Please design the window for an instrument's steel front panel, 132.5 mm high and 210 mm wide. Positions are from the panel's centre, height first.

It must close a display opening of 20 x 84 mm centred 24 mm up, and six 6.2 mm lamp holes in a row 9 mm down, 11 mm apart, while both stay readable. Six push buttons, 6.8 mm in diameter, come through in a row 24 mm down, 17 mm apart. They stand 2 mm above the steel and travel 0.3 mm; a finger must still press them without bearing on the surface round them. The flush ends of four studs, 90 x 160 mm apart, should be covered by it.

Rack screws with 5.6 mm heads sit at the corners, 122.5 x 198.12 mm apart. The front is wiped with alcohol. 1,500 pieces a year.

Clear polyester (PET) with an adhesive back suits this: it lets display and lamps show through, and alcohol doesn't harm it. At 1,500 a year a steel-rule die cuts outline and holes in one stroke and costs little.

The film is 0.25 mm thick, so the buttons still stand 1.75 mm proud, and 1.45 mm when pressed.

At 110 x 186 mm it covers the stud ends with about 8 mm to spare in height and 11 mm in width, and stays 3.4 mm below and above the rack screws' heads. The corners have a 3 mm radius, since a sharp corner lifts first when the panel is wiped.

Only the buttons get holes, 8 mm in diameter, which leaves 0.6 mm all round each one. The webs between them are 9 mm, wide enough to cut and lay down without stretching.

The part in OpenSCAD (millimetres):

```openscad
// Overlay. Clear film that closes display and lamps; the keys stand out through it.
// x is the height above the table the instrument stands on, so the panel's centre is at [67, 0].

$fn = 96;

BASE_Z = 12;
TOP_Z = 122;
PANEL_AT = [(BASE_Z + TOP_Z) / 2, 0];
OVERLAY = [110, 186];
OVERLAY_T = 0.25;
OVERLAY_R = 3;
KEYPAD_AT = [48, 0];
KEY_PITCH = 17;
KEY_HOLE = 8;
KEYS = [for (k = [0:5]) [-5, KEY_PITCH * (2.5 - k)]];  // from the keypad's middle

eps = 0.01;

module rounded_rectangle(size, r) {
    offset(r = r)
        square([size[0] - 2 * r, size[1] - 2 * r], center = true);
}

module holes(d, places, depth) {
    for (p = places)
        translate([p[0], p[1], -eps])
            cylinder(d = d, h = depth + 2 * eps);
}

difference() {
    translate(PANEL_AT)
        linear_extrude(height = OVERLAY_T)
            rounded_rectangle(OVERLAY, OVERLAY_R);
    translate(KEYPAD_AT)
        holes(KEY_HOLE, KEYS, OVERLAY_T);
}
```
